A hatch under a robot's forearm is opened whenever cables are serviced. Its joint needs a seal against foam dust, to IP65.

Datum: the hatch's centre, u along the forearm.

- Opening: 140 x 48 mm, corners 10 mm.
- Hatch plate: 164 x 76 mm, corners 6 mm, 4 mm aluminium.
- Eight M4 screws at u = ±25 and ±75, v = ±31 mm.
- A washer on each screw, 9 mm across and 0.8 mm thick, keeps plate and casting apart.
- Closing force: 100 N a screw at most.
- 40 a year, plus spares.

With the gap held at 0.8 mm by the washers, a 1.2 mm sheet is squeezed by one third. Closed-cell EPDM foam needs only about 0.1 MPa for that. The seal's area is some 5,200 mm², so the eight screws share 520 N, about 65 N each. Closed cells also keep dust and water from creeping through the sheet itself.

Outline and window follow the plate and the opening, so the foam uses all the land there is: 12 mm at the ends and 14 mm at the sides. The holes are 9.4 mm, so the foam is not caught under a washer. Even there, 2.3 mm of foam passes on both sides of each hole along the long edges.

Laser cutting from sheet suits forty a year and makes spares from the same file.

The model, in CadQuery:

```python
"""Hatch gasket."""

import cadquery as cq

GASKET_SHEET = 1.2
GASKET = 0.8
LIMITER_PLAY = 0.4
WASHER = (4.3, 9, GASKET)  # ISO 7089 M4: bore, outside, thickness; it keeps the gap under the plate in which the foam is squeezed
HATCH_WINDOW = (140, 48, 10)
HATCH_PLATE = (164, 76, 6)
HATCH_SCREWS = [(u, v) for u in (-75, -25, 25, 75) for v in (-31, 31)]


def rounded_plate(size, thickness):
    """A rounded plate."""
    width, height, radius = size
    return (
        cq.Workplane("XY")
        .rect(width, height)
        .extrude(thickness)
        .edges("|Z")
        .fillet(radius)
    )


size = HATCH_PLATE
spots = HATCH_SCREWS
window = HATCH_WINDOW

gasket = (
    rounded_plate(size, GASKET_SHEET)
    .faces(">Z")
    .workplane(origin=(0, 0, 0))
    .pushPoints(spots)
    .hole(WASHER[1] + LIMITER_PLAY)
    .cut(rounded_plate(window, GASKET_SHEET))
)

result = gasket
```
